Design the lever that keeps a breaker's pawl latched until a magnet or a bimetal turns it; yearly need 2,000,000. It turns on a 2 mm pin, the datum, at heights 12 to 14, above a contact whose top is at 9.75. A carrier on the same pin takes it 30° clockwise when switching on; positions here are for off. The pawl pivots at (−9.3, 0), and its 6.5 long nose presses 4 N on the lever at −51°. The lever rests on a 2.4 post at radius 6.5, 102°, held there by a spring of 4.8 bore round the axis, whose leg at height 11.7 pushes at radius 4.7, 30°. To release, it turns up to 15° anticlockwise: either a hook at heights 8 to 10 pushes it at radius 8.5, −35°, or a fixed 1 mm wire at (6.3, 2) pulls towards +y. Arcs and a hot bimetal are close by.

The neighbours act on this lever at several heights, so it is a 2 mm plate with pegs hanging from it, injection-moulded in PEI for the heat.

The tooth starts 5.5 from the pawl's pivot, so the 6.5 nose sits 1 deep. The tooth draws away at about 7.2 mm per radian, so 8° frees it, well within the 15°.

The wire stays put while the lever travels 30° with the carrier and 15° on release. In the lever its centre wanders from about 3° to 46°, and the slot runs from −5° to 50°; switched on, the wire lies against the slot's end, ready to pull. It then holds the lever about 2° off its post, which leaves the latch about 0.75 deep. Under load the carrier tilts as well, and the latch then bites only about 0.4.

A 2 mm peg reaches down to 8.2 for the magnet's hook. The 4.3 hub guides the spring and ends 0.1 above the contact. A second small peg parks the spring's other leg until the carrier's post takes it over. A rim near radius 9 screens the arc.

CAD program (FreeCAD, mm):

```python
"""Trip lever."""

import math
import FreeCAD as App
import Part
from FreeCAD import Vector

WIDTH = 18
DRAFT = 0.5
MID = WIDTH / 2
PIN_D = 2
BORE = PIN_D + 0.15
PEG_D = 2
UP = Vector(0, 0, 1)


def polar(radius, angle):
    a = math.radians(angle)
    return Vector(radius * math.cos(a), radius * math.sin(a), 0)


def bearing(vector):
    return math.degrees(math.atan2(vector.y, vector.x))


PAWL = Vector(-9.3, 0, 0)
LATCH_ANGLE = -51
PAWL_R = 6.5
LATCH_DEPTH = 1
TRIP_PEG = polar(8.5, -35)
THERMAL_SLOT = (-5, 50)
LATCH_PEG = polar(4.7, 30)
LATCH_PARK = polar(4.3, 122)
PARK_D = 1.2
TRIP_SHIELD_END = 10  # the lower arc shield ends short of the copper braid that feeds the contact
LATCH_Z = (12, 14)
ARM_T = 1.5
ARM_Z = MID - ARM_T / 2


def band(start, corner, end, radius, width):
    """A face of even width along a path with one rounded corner."""
    a, b, c = Vector(*start), Vector(*corner), Vector(*end)
    u = (b - a).normalize()
    v = (c - b).normalize()
    half = u.getAngle(v) / 2
    setback = radius * math.tan(half)
    middle = b + (v - u).normalize() * (radius / math.cos(half) - radius)
    path = [
        (a, u),
        (b - u * setback, u),
        (middle, (u + v).normalize()),
        (b + v * setback, v),
        (c, v),
    ]
    left = [p + UP.cross(d) * (width / 2) for p, d in path]
    right = [p - UP.cross(d) * (width / 2) for p, d in path]
    return Part.Face(Part.Wire([
        Part.makeLine(left[0], left[1]),
        Part.Arc(left[1], left[2], left[3]).toShape(),
        Part.makeLine(left[3], left[4]),
        Part.makeLine(left[4], right[4]),
        Part.makeLine(right[4], right[3]),
        Part.Arc(right[3], right[2], right[1]).toShape(),
        Part.makeLine(right[1], right[0]),
        Part.makeLine(right[0], left[0]),
    ]))


def sector(inner, outer, start, end):
    mid = (start + end) / 2
    return Part.Face(Part.Wire([
        Part.Arc(polar(outer, start), polar(outer, mid), polar(outer, end)).toShape(),
        Part.makeLine(polar(outer, end), polar(inner, end)),
        Part.Arc(polar(inner, end), polar(inner, mid), polar(inner, start)).toShape(),
        Part.makeLine(polar(inner, start), polar(outer, start)),
    ]))


def peg(centre, diameter, root, tip):
    """A round peg from one height to another, narrowing by the draft."""
    height = abs(tip - root)
    inset = height * math.tan(math.radians(DRAFT))
    return Part.makeCone(diameter / 2, diameter / 2 - inset, height,
                         centre + Vector(0, 0, root), Vector(0, 0, tip - root))


def shield(inner, outer, start, end, root, tip):
    """An arc wall from one height to another, narrowing by the draft on all sides."""
    height = abs(tip - root)
    inset = height * math.tan(math.radians(DRAFT))
    base = Vector(0, 0, root)
    axis = Vector(0, 0, tip - root)
    ring = Part.makeCone(outer, outer - inset, height, base, axis).cut(
        Part.makeCone(inner, inner + inset, height, base, axis))
    # a wedge leaning along its bisector draws both ends in by the inset
    reach = 4 * outer
    wedge = Part.Face(Part.makePolygon([
        base, base + polar(reach, start), base + polar(reach, end), base]))
    lean = polar(inset / math.sin(math.radians((end - start) / 2)), (start + end) / 2)
    return ring.common(wedge.extrude(lean + axis))


low, top = LATCH_Z
flank = PAWL_R - LATCH_DEPTH
thickness = Vector(0, 0, top - low)

tooth = Part.makePlane(8.8 - flank, 6, Vector(flank, 0, 0))
profiles = [
    Part.Face(Part.Wire(Part.makeCircle(2.5))),
    sector(1.5, 9.6, -55, 65),
    sector(1.5, 6.5, -125, 75),
    band((1, -1), (5.3, 0), (9, 0), 1.5, 2).rotated(Vector(), UP, 121.5),  # rests on the carrier's post
    tooth.rotated(Vector(), UP, LATCH_ANGLE).translated(PAWL),
    band((-2.3, -4.7), (-5, -8.3), (-6, -16), 3, 1.8),  # finger; the case has no port for a release to act on it
]
solids = [face.extrude(thickness) for face in profiles]
plate = solids[0].multiFuse(solids[1:]).removeSplitter().translated(Vector(0, 0, low))

lever = plate.multiFuse([
    peg(Vector(), 4.3, low, ARM_Z + ARM_T + 0.1),
    peg(TRIP_PEG, PEG_D, low, MID - 0.8),
    shield(8.3, 9.6, bearing(TRIP_PEG), TRIP_SHIELD_END, low, 10.6),  # arc shield
    peg(LATCH_PEG, 1.6, low, 10.6),  # the spring bears here, far from the fixed contact
    peg(LATCH_PARK, PARK_D, low, ARM_Z + ARM_T + 0.15),  # keeps it wound until the carrier's post takes its leg
    shield(8.3, 9.6, -55, 65, top, top + 0.7),
]).removeSplitter()

lever = lever.cut(Part.makeCylinder(BORE / 2, top - MID, Vector(0, 0, MID)))
slot = sector(5.9, 7.9, *THERMAL_SLOT).extrude(thickness)
lever = lever.cut(slot.translated(Vector(0, 0, low)))  # the thermal link pulls at its end when switched on

result = lever.removeSplitter()
Part.show(result)
```
